A control box has to sit beside a worm gearbox and move up and down with it when the chain is adjusted. Design what joins the two. Datum: centre of the gearbox's output; x rearward, z up, in mm.
- Gearbox side: a round spigot of 70 mm, 2 mm proud, and four M8 threads, 13 deep, on an 85 mm circle at 45 degrees.
- Box: four M4 screws at x −42.5 and 27.5, z −60.1 and 107.9.
- Above z 117 lies the gearbox's own mount. Ahead of x −80 sits the motor's mount.
- The box weighs about 1 kg, and someone may hit its stop button with 150 N along x.
- The gearbox gets up to 95 °C hot. Rain and mud reach the plate.
- 50 a year.

Everything lies in one plane, so a flat plate bolted to the gearbox's side does the job. It is 126 × 183 mm, from x −76.5 to 49.5 and z −66.1 to 116.9, just inside both limits.

A 70.5 mm hole clears the spigot, and four 8.5 mm holes take the M8 screws. The four box threads are tapped M4 straight into the plate. That sets the thickness: 4.76 mm gives nearly seven turns, where 3 mm would give four. It also leaves an M8 × 16 screw 11 mm in the gearbox, short of the bottom of its thread.

Aluminium 5052 doesn't mind 95 °C, and as a broad plate on a hot housing it sheds some of the heat. It is cut by laser, then tapped in a jig and anodised against the weather.

CAD program (build123d, mm):

```python
"""Carrier plate. Bolted to the gearbox's side, it carries the control box.

x and y are the brief's x and z, but counted from the ground under the middle of the vehicle: the gearbox's output lies at (382.5, 369.1).
"""

import math
from build123d import *

CELL, CELLS = 20, 4  # slotted profiles of the deck from which the gearbox hangs
CORES_20 = [(k - 1.5) * CELL for k in range(CELLS)]
PLANK, PLANKS = CELL * CELLS, 11
PLANK_GAP = 0.5  # between two profiles
PLANK_PITCH = PLANK + PLANK_GAP
HALF_LENGTH = (CELL + PLANKS * PLANK_PITCH) / 2
WALL_X = -HALF_LENGTH + CELL
DECK_XS = [WALL_X + PLANK_GAP + PLANK / 2 + k * PLANK_PITCH for k in range(PLANKS)]
AXLE_X = 420
AXLE_Z = 155
HANGER_SLOTS = [x + c for x in DECK_XS[-2:] for c in CORES_20[1::2]]  # the gearbox hangs in the middle of these four
GEAR_X = (HANGER_SLOTS[0] + HANGER_SLOTS[-1]) / 2
CHAIN_CENTRES = 217.4
GEAR_Z = AXLE_Z + math.sqrt(CHAIN_CENTRES ** 2 - (AXLE_X - GEAR_X) ** 2)
GEAR_SPIGOT = 70
GEAR_BOLTS = [(42.5 * math.cos(math.radians(a)), 42.5 * math.sin(math.radians(a))) for a in (45, 135, 225, 315)]
CARRIER, CARRIER_HOLE, CARRIER_XS, CARRIER_ZS = 4.76, 8.5, (306, 432), (303, 486)
GEAR_SEAT = GEAR_SPIGOT + 0.5
CASE_AT = (360, 393)
CASE_SCREW = (50, -84)
CASE_FORKS = [(-20, -84), (-20, 84), (50, 84)]
CASE_FEET = [CASE_SCREW, *CASE_FORKS]


def holes(points, d):
    """Round holes in the sketch that is being drawn."""
    with Locations(*points):
        Circle(d / 2, mode=Mode.SUBTRACT)


def shifted(points, by):
    return [(x + by[0], y + by[1]) for x, y in points]


CARRIER_THREADS = shifted(CASE_FEET, CASE_AT)
CARRIER_BOLTS = shifted(GEAR_BOLTS, (GEAR_X, GEAR_Z))

(front, rear), (low, high) = CARRIER_XS, CARRIER_ZS
with BuildPart() as part:
    with BuildSketch():
        with Locations(((front + rear) / 2, (low + high) / 2)):
            RectangleRounded(rear - front, high - low, 5)
        holes([(GEAR_X, GEAR_Z)], GEAR_SEAT)
        holes(CARRIER_BOLTS, CARRIER_HOLE)
        holes(CARRIER_THREADS, 4)
    extrude(amount=CARRIER)

result = part.part
```
